At the front end of a narrow carton conveyor the belt turns back over this drum. The belt is 152 mm wide and must stay centred without edge guides; its bed is laid out for a drum of 44 mm diameter. Measured from the belt's centre line, the inner rings of two 6902 bearings (15 × 28 × 7 mm) stand from 82 to 89 mm on either side, in plates whose inner faces are at 82. Each strand pulls with up to 320 N, at about 185 rpm, two shifts a day in a dry hall. One conveyor needs one such drum, which makes 50 a year.

Tracking decides the shape. The middle 76 mm are cylindrical, and toward each end the surface tapers over 40 mm by 0.3 mm in radius, so a belt that wanders is drawn back to the centre.

Two strands load the drum with 640 N. Solid 6061-T6 of 44 mm bends by less than 0.01 mm between the bearings, so there is no need for a steel core or a tube with pressed ends. Drum and journals are turned from one bar, which keeps them on one axis.

The journals are 15.008 mm, a light press in the bearings. An 18 mm shoulder meets only the inner ring, and the drum's body ends 3 mm short of the plates so that it never rubs. On both sides the shaft stops at 90 mm from the centre line, 2 mm inside the plate's outer face. Another drum drives the belt and nothing is mounted on this one, so a plain 12 mm end, 42 mm long, would only turn bare, 40 mm beyond the plate.

The model, in build123d:

```python
"""Infeed head drum."""

from functools import cache
from build123d import *

KEY_SIZES = {10: (3, 1.8, 1.4), 14: (5, 3, 2.3), 15: (5, 3, 2.3)}
DRUM_D = 44
JOURNAL = 15
BEARING = (28, 7)
BED_EDGE = 6
CHEEK_T = 10
BELTS = {"Infeed": (152, 1650), "Pick": (520, 510)}  # width, distance between the end drums
CROWN = 0.3
CROWN_L = 40
DRIVE_D = 88
X = Vector(1, 0, 0)
CUT = Mode.SUBTRACT


def outline(points):
    """A face within points (x, y), or (x, y, radius) where the corner is rounded."""
    face = Face(Wire.make_polygon([p[:2] for p in points]))
    for x, y, *radius in points:
        if radius and radius[0]:
            face = face.fillet_2d(radius[0], [face.vertices().sort_by_distance((x, y, 0))[0]])
    return face


def turned(profile, mode=Mode.ADD, at=Location()):
    """A profile of (radius, z) revolved about z."""
    return add(at * Solid.revolve(Plane.XZ * outline(profile), 360, Axis.Z), mode=mode)


def key(shaft, length, middle, mode=Mode.ADD):
    """A DIN 6885 A key in a shaft along z, or its slot."""
    wide, deep, _ = KEY_SIZES[shaft]
    with BuildSketch(Plane.YZ.offset(shaft / 2 - deep)) as s:
        with Locations((0, middle)):
            SlotOverall(length, wide, 90)
    return extrude(s.sketch, wide, dir=X, mode=mode)


def half_bed(belt):
    return BELTS[belt][0] / 2 + BED_EDGE


DRUMS = {"Infeed drum": ("Infeed", DRUM_D, 0, 0), "Infeed head drum": ("Infeed", DRUM_D, 0, 0), "Infeed drive drum": ("Infeed", DRIVE_D, 14, 90),
         "Pick tail drum": ("Pick", DRUM_D, 0, 0), "Pick drive drum": ("Pick", DRUM_D, JOURNAL, 35)}


def drum_end(kind, driven):
    """One end of a drum, from the end of its cylindrical middle outward."""
    belt, d, shaft, out = DRUMS[kind]
    half, j = half_bed(belt), JOURNAL / 2 + 0.004
    end = half + BEARING[1] + 1
    tip = [(j, end), (shaft / 2 - 0.01, end + 0.5), (shaft / 2 - 0.01, end + out - 0.5), (shaft / 2 - 0.5, end + out)] if driven and shaft else [(j, end - 0.5), (j - 0.5, end)]
    return [(d / 2, half - 4 - CROWN_L), (d / 2 - CROWN, half - 4), (d / 2 - CROWN - 1, half - 3), (9, half - 3), (9, half), (j, half), *tip]


PULLEY_KEY = (20, 21)  # length, and middle from the side plate's outer face
KEYS = {"Infeed drive drum": (36, half_bed("Infeed") + 60), "Pick drive drum": (PULLEY_KEY[0], half_bed("Pick") + CHEEK_T + PULLEY_KEY[1])}


@cache
def make_drum(kind):
    plain, driven = drum_end(kind, False), drum_end(kind, True)
    with BuildPart() as p:
        turned([(0, -plain[-1][1]), *[(r, -z) for r, z in plain[::-1]], *driven, (0, driven[-1][1])])
        if kind in KEYS:
            key(DRUMS[kind][2], *KEYS[kind], CUT)
    return p.part


result = make_drum('Infeed head drum')
```
